Two of these links tie a rescue robot's track units together under its hull, so four are needed a year. Each spans 154 mm between two upright side plates. Take as datum the middle of the hull floor's underside over the link, 75 mm in front of or behind the hull's own middle. Each plate has a 6 mm dowel, standing out 6 mm, at 6 mm below it, and M6 threads 26 mm either side of the dowel, in one row level with it and another 20 mm lower. The hull rests on the link and is held by M6 screws from below, 50 mm either side of the middle. The ground is 52 mm below the datum. Keep 35 mm clear between the plates and 15 mm close beside them, and let the link slide over rubble from front or rear. When one track hangs free, a knock puts 40 N m of roll on a link.

Roll bends the link and tries to open its joints, so it has a shallow web between two deep feet. Milling from a 6061-T6 block makes both in one piece, with no weld at the corner.

The web is 34 x 12 mm and leaves 40 mm above the ground. Its lower edges are ramped 8 mm at 45°, so it rides over rubble. The weakest section is at the countersunk hull screw, with a modulus of about 340 mm³: 40,000 / 340 = 118 MPa.

Each foot is 126 x 34 x 10 mm and takes both bolt rows. If the joint opens at the bottom, each lower bolt pulls about 730 N. The foot reaches down to 18 mm above ground, with 33 mm ramps at 45° at its lower corners. These leave its bottom 60 mm long and only the top 1 mm of its ends upright, so the link also slides over stones close beside a plate. A foot 70 mm long with 5 mm ramps has room for the bolts, but its ends stand upright for 29 mm and catch on any stone there over 23 mm high. The 3.5 mm radii between web and foot just clear the M6 heads.

The model, in CadQuery:

```python
"""Body link. The origin is the middle of the web, 6 mm below the brief's datum; X runs along the robot, Y across it and Z up."""

import cadquery as cq

CLEAR = {3: 3.4, 4: 4.5, 5: 5.5, 6: 6.6}
SUNK_HEAD = 2.24  # ISO 10642 head, in diameters
UNIT_Z = 77  # from the middle to a side plate's face
LINK_HEIGHT = 12
LINK_WEB = 34
LINK_CORNER = 3.5
LINK_RAMP = 8
LINK_RAMP_END = 55
LINK_FOOT, LINK_FOOT_HEIGHT, LINK_FOOT_THICKNESS, LINK_FOOT_RAMP = 126, 34, 10, 33  # ramped almost up to the hull, to slide over stones beside the plates
LINK_BOLT_X, LINK_BOLT_ROWS, LINK_DOWEL, LINK_DOWEL_DEPTH = 26, (0, -20), 6, 7  # two rows: a foot stays shut up to 150 N m of roll
POST_Y = 50

LINK_BOLT_HOLES = [(side * LINK_BOLT_X, row) for side in (-1, 1) for row in LINK_BOLT_ROWS]
FOOT_CENTRES = [(0, side * (UNIT_Z - LINK_FOOT_THICKNESS / 2)) for side in (-1, 1)]


def link_plate(corner=LINK_CORNER):
    feet = cq.Workplane("XY").pushPoints(FOOT_CENTRES).box(LINK_FOOT, LINK_FOOT_THICKNESS, LINK_HEIGHT)
    return (
        cq.Workplane("XY")
        .box(LINK_WEB, 2 * UNIT_Z, LINK_HEIGHT)
        .union(feet)
        .edges("|Z")
        .filter(lambda e: abs(e.Center().x) < LINK_WEB)
        .fillet(corner)
    )


def link_foot(side):
    """On the face that meets a side plate, level with the middle of the web; y points up."""
    return cq.Workplane(cq.Plane((0, side * UNIT_Z, 0), (-side, 0, 0), (0, side, 0)))


feet = (
    cq.Workplane("XY", origin=(0, 0, LINK_HEIGHT / 2 - LINK_FOOT_HEIGHT))
    .pushPoints(FOOT_CENTRES)
    .box(LINK_FOOT, LINK_FOOT_THICKNESS, LINK_FOOT_HEIGHT, centered=(True, True, False))
)
link = link_plate().union(feet).faces("<Z").edges("|Y").chamfer(LINK_FOOT_RAMP)

ramps = (
    cq.Workplane("XY", origin=(0, 0, -LINK_HEIGHT / 2))
    .pushPoints([(side * (LINK_WEB + 2) / 2, 0) for side in (-1, 1)])
    .slot2D(2 * LINK_RAMP_END + 2 * (LINK_RAMP + 1), 2 * (LINK_RAMP + 1), 90)
    .extrude(LINK_RAMP + 0.5, taper=45)
)
link = link.cut(ramps)

underside = cq.Workplane(cq.Plane((0, 0, -LINK_HEIGHT / 2), (1, 0, 0), (0, 0, -1)))
link = (
    link.copyWorkplane(underside)
    .pushPoints([(0, side * POST_Y) for side in (-1, 1)])
    .cskHole(CLEAR[6], SUNK_HEAD * 6, 90)
)

for side in (-1, 1):
    link = (
        link.copyWorkplane(link_foot(side))
        .pushPoints([(0, 0)])
        .hole(LINK_DOWEL, LINK_DOWEL_DEPTH)
        .copyWorkplane(link_foot(side))
        .pushPoints(LINK_BOLT_HOLES)
        .hole(CLEAR[6], LINK_FOOT_THICKNESS + 1)
    )

result = link
```
